Inside a robot's gripper a small motor turns this screw, and a bronze nut on it opens and shuts the jaws.

Datum: the rear face of the screw's bearing, x forward.
- Bearing: one 608 (bore 8, width 7). Its inner ring is 12.5 mm across. It takes thrust both ways.
- Motor: its face is at x = -6.5; a 4 mm shaft stands out 10 mm, with a flat that begins 2.5 mm from the face. The motor's plate surrounds the screw with an 11 mm bore.
- Nut: thread 8 × 1.5; it covers x = 25 to 46 over its travel.
- Ahead of the bearing there is a 13 mm bore.
- Thrust: 550 N, 800 at peak. Closing pulls the screw forward, opening pushes it back.
- The grip must hold when the motor is off.
- Splashed outdoors; 40 a year.

The screw must lock itself. At 8 × 1.5 the lead angle is about 4°, below the friction angle of some 7° between steel and bronze. Stainless 303 turns well and needs no coating that the nut would wear off.

Behind the bearing a 10.4 mm collar takes the closing thrust, the larger one in use, and touches only the inner ring. Ahead of it a groove holds a DIN 6799 ring, which takes the thrust of opening and fits the 13 mm bore.

A 4.02 mm bore in the collar's end slides over the motor's shaft, and an M3 set screw grips the flat. Its hole is at x = -2.3: the flat begins at x = -4, and the set screw reaches back to -3.8, 0.2 mm clear of the flat's end. With the hole at x = -2.8 it would reach back to -4.3, and its thread would catch there by 0.3 mm. Between the hole and the bearing 0.8 mm of the collar is left.

The thread runs from x = 20.5 to 48.5, past the nut's travel at both ends, and starts after a relief for the tool, 3 mm long and 6 mm in diameter. There and at the ring's groove the core is 6 mm thick: 800 / 28.3 = 28 MPa in tension. The weakest place lies between the groove and the end of the motor's bore, 0.5 mm behind it. There a cone of metal 1.21 mm thick carries the pull: π × (3 + 1.9) × 1.21 = 18.6 mm², and 800 / 18.6 = 43 MPa, still far below the 200 MPa or so at which 303 yields.

The model, in CadQuery:

```python
"""Lead screw. 8 x 1.5: it locks itself. Here the rear face of its bearing is at x = 229.5, not at 0."""

import cadquery as cq

WRIST_END = 223
SMALL_BORE = 4.02
PALM_X = (231, 273)
LEAD_D = 8
LEAD_X = (250, 278)
LEAD_CLIP_X = PALM_X[0] + 5.5


def rod(d, start, end):
    """A cylinder along X."""
    return cq.Workplane("YZ", origin=(start, 0, 0)).circle(d / 2).extrude(end - start)


start = WRIST_END + 0.5
edge = 0.4

head = rod(10.4, start, PALM_X[0] - 1.5).faces("<X or >X").edges().chamfer(edge)
journal = rod(LEAD_D, PALM_X[0] - 1.5, LEAD_X[0] - 3).faces(">X").edges().chamfer(edge)
neck = rod(6, LEAD_X[0] - 3, LEAD_X[0])
thread = rod(LEAD_D, *LEAD_X).faces("<X or >X").edges().chamfer(edge)

screw = (
    head.union(journal).union(neck).union(thread)
    .cut(rod(SMALL_BORE, start, WRIST_END + 12))
    .cut(rod(3.8, WRIST_END + 12, WRIST_END + 13))
    .faces("<X").edges(cq.selectors.RadiusNthSelector(0)).chamfer(edge)
)

# for a ring DIN 6799, which bears the thrust of opening
groove = cq.Workplane("YZ", origin=(LEAD_CLIP_X, 0, 0)).circle(10 / 2).circle(6 / 2).extrude(0.75)

# the set screw clears the end of the shaft's flat, at WRIST_END + 2.5
set_screw = cq.Workplane("XZ", origin=(WRIST_END + 4.2, 0, 0)).circle(3 / 2).extrude(-6)

result = screw.cut(groove).cut(set_screw)
```
